Two of these hold the tail of a robot's lift cylinder, one on each side of its 25 mm wide eye, and pass its force into a steel base plate whose top face lies 28 mm below the cylinder's pin. The pin is 20 mm thick and is kept from turning by a 4 mm pin parallel to it, 16 mm to one side at the same height. The cylinder pushes down with 30 kN and pulls up with 23.5 kN, shared by both, along a line that leans up to 22° from upright toward a cable hole in the base; along the base 45 mm is free on that side of the pin, up to the cable hole, and 63 mm on the other, up to a wall. Used outdoors; 24 a year.

Half of 30 kN on a 20 mm pin in 6 mm plate presses with 15,000/(20×6) = 125 MPa, which S355 takes with a wide margin.

In pull, the weakest place is the top of the eye, where 22−10 = 12 mm of metal stands above the hole. To tear out, the pin must shear it on two planes, and 11,750/(2×12×6) gives 82 MPa, where S355 yields in shear at 355/√3 = 205 MPa.

In tension, the weakest section runs level through the pin, where the 4 mm locking hole also lies. The eye has a 22 mm radius, and its tangents make the lug 50 mm wide there, so (50−20−4)×6 = 156 mm² remain, and 11,750/156 gives 75 MPa. The locking hole keeps at least 4 mm of metal on either side.

From the eye, tangents widen to a foot 80 mm long, which spreads the force along the weld and stays 5 mm clear of the cable hole. At a lean of 22° the push also bends the lug over its foot, by 15,000×sin 22°×28/(6×80²/6) = 25 MPa; with 15,000×cos 22°/(80×6) = 29 MPa of direct pressure, the foot's end bears 54 MPa, which is little for either steel. The profile and holes are laser cut, the pin's hole at 19.5 mm instead of the 20 mm drawn. It is reamed to 20 mm through both lugs once they are welded to the base, since the pin must pass both in line.

The part in build123d (millimetres):

```python
"""Column lug. Carries the lift cylinder's tail pin at the origin; y points up from the base, and z runs along the pin."""

import math
from build123d import *

BASE_T = 15
LIFT_FOOT = (75, 43)
KEEPER_D = 4
LUG_T = 6
LUG_R = 22
EYE_PIN = 20
EYE_KEEPER_R = 16
Z = Vector(0, 0, 1)
CUT = Mode.SUBTRACT


def polar(r, angle, centre=(0, 0)):
    return centre[0] + r * math.cos(math.radians(angle)), centre[1] + r * math.sin(math.radians(angle))


def outline(corners):
    """A face through corners (x, y); a third number rounds the corner, or chamfers it if negative."""
    runs = []
    for k, corner in enumerate(corners):
        here, size = Vector(*corner[:2]), corner[2] if len(corner) > 2 else 0
        back, ahead = ((Vector(*corners[j % len(corners)][:2]) - here).normalized() for j in (k - 1, k + 1))
        half = math.radians(back.get_angle(ahead)) / 2
        reach = size / math.tan(half) if size > 0 else -size
        crown = [here + (back + ahead).normalized() * (size / math.sin(half) - size)] if size > 0 else []
        runs.append([here + back * reach, *crown, here + ahead * reach] if size else [here])
    edges = []
    for run, following in zip(runs, runs[1:] + runs[:1]):
        if len(run) > 1:
            edges.append(Edge.make_three_point_arc(*run) if len(run) == 3 else Edge.make_line(*run))
        if (following[0] - run[-1]).length > 1e-6:
            edges.append(Edge.make_line(run[-1], following[0]))
    return Face(Wire(edges))


def lobe(before, centre, r, after):
    """Two corners that lead an outline anticlockwise round an eye, on tangents from its neighbours."""
    first, last = (math.degrees(math.atan2(p[1] - centre[1], p[0] - centre[0]) + s * math.acos(r / math.dist(p[:2], centre))) for p, s in ((before, 1), (after, -1)))
    quarter = (last - first) % 360 / 4
    return [(*polar(r / math.cos(math.radians(quarter)), first + k * quarter, centre), r) for k in (1, 3)]


def plate(corners, thick, plane=Plane.XY, mode=Mode.ADD):
    extrude(plane * outline(corners), thick, dir=plane.z_dir, mode=mode)


def pegs(d, spots, length, along=Z, mode=Mode.ADD):
    if spots:
        add([Solid.make_cylinder(d / 2, length, Plane(origin=Vector(*spot), z_dir=along)) for spot in spots], mode=mode)


def holes(d, spots, depth, along=Z):
    pegs(d, spots, depth, along, CUT)


heel, toe = ((x, BASE_T - LIFT_FOOT[1]) for x in (-40, 40))
with BuildPart() as part:
    plate([heel, toe, *lobe(toe, (0, 0), LUG_R, heel)], LUG_T)
    holes(EYE_PIN, [(0, 0)], LUG_T)
    holes(KEEPER_D, [polar(EYE_KEEPER_R, 0)], LUG_T)

result = part.part
```
